Needed at 200,000 a year: the window over a white lamp in the nose of a small indoor quadcopter, which must glow evenly so that the pilot sees which way the nose points. It goes from the front into a ring with a 7.6 mm bore and rests on a ledge round a 6.8 mm opening; measured forward from that ledge, the bore begins to flare at 1.7 mm and the ring's face is at 2.2 mm, behind which the window must stay so that the ring takes the knocks.

An even glow calls for a milky material, and a toy's nose calls for a tough one, so I choose milky polycarbonate, injection moulded.

The lens is a shallow cup with walls of 1.15 mm, so that the light is scattered alike through front and side. Its 6.2 mm front has a rounded edge. It is 2 mm high and stays 0.2 mm behind the ring's face.

A 7.4 mm flange centres it in the bore with 0.1 mm of play a side, and overlaps the ledge by 0.3 mm, except at the flat described below. It is cemented to the ledge.

A gate leaves a stub, which would jam in so close a bore. I therefore cut a flat 0.15 mm deep on one side of the flange and gate there. The flat lies 3.55 mm from the axis, outside the 3.1 mm radius of the visible front, so the front stays round. It also lies outside the 3.4 mm radius of the ledge's opening: the flange overlaps the ledge there by 0.15 mm, and still by 0.05 mm when the lens sits 0.1 mm off centre. A flat 0.4 mm deep would miss the ledge by 0.1 mm, and bare lamplight would show through a slit 1.6 mm long. A stub trimmed to 0.2 mm reaches 3.75 mm from the axis and still clears the bore's 3.8 mm.

The model, in CadQuery:

```python
"""Lens."""

import cadquery as cq

LENS_D, LENS_H = 6.2, 2
LENS_FLANGE_D, LENS_WALL = 7.4, 1.15
LENS_FLAT = 0.15  # off the +Y side of its flange, where the stub of the gate clears the bore and the flange still covers the ledge's edge

lens = (
    cq.Workplane("XZ")
    .polyline([
        (0, LENS_H), (0, LENS_H - LENS_WALL), (LENS_D / 2 - LENS_WALL, LENS_H - LENS_WALL), (LENS_D / 2 - LENS_WALL + 0.1, 0), (LENS_FLANGE_D / 2 - 0.2, 0),
        (LENS_FLANGE_D / 2, 0.2), (LENS_FLANGE_D / 2, LENS_WALL), (LENS_D / 2 + 0.05, LENS_WALL), (LENS_D / 2, LENS_H),
    ])
    .close()
    .revolve(360, (0, 0, 0), (0, 1, 0))
    .edges(">Z")
    .fillet(0.6)
)
flat = (
    cq.Workplane("XY")
    .box(LENS_FLANGE_D, LENS_FLANGE_D, LENS_H, centered=(True, False, False))
    .translate((0, LENS_FLANGE_D / 2 - LENS_FLAT, 0))
)

result = lens.cut(flat)
```
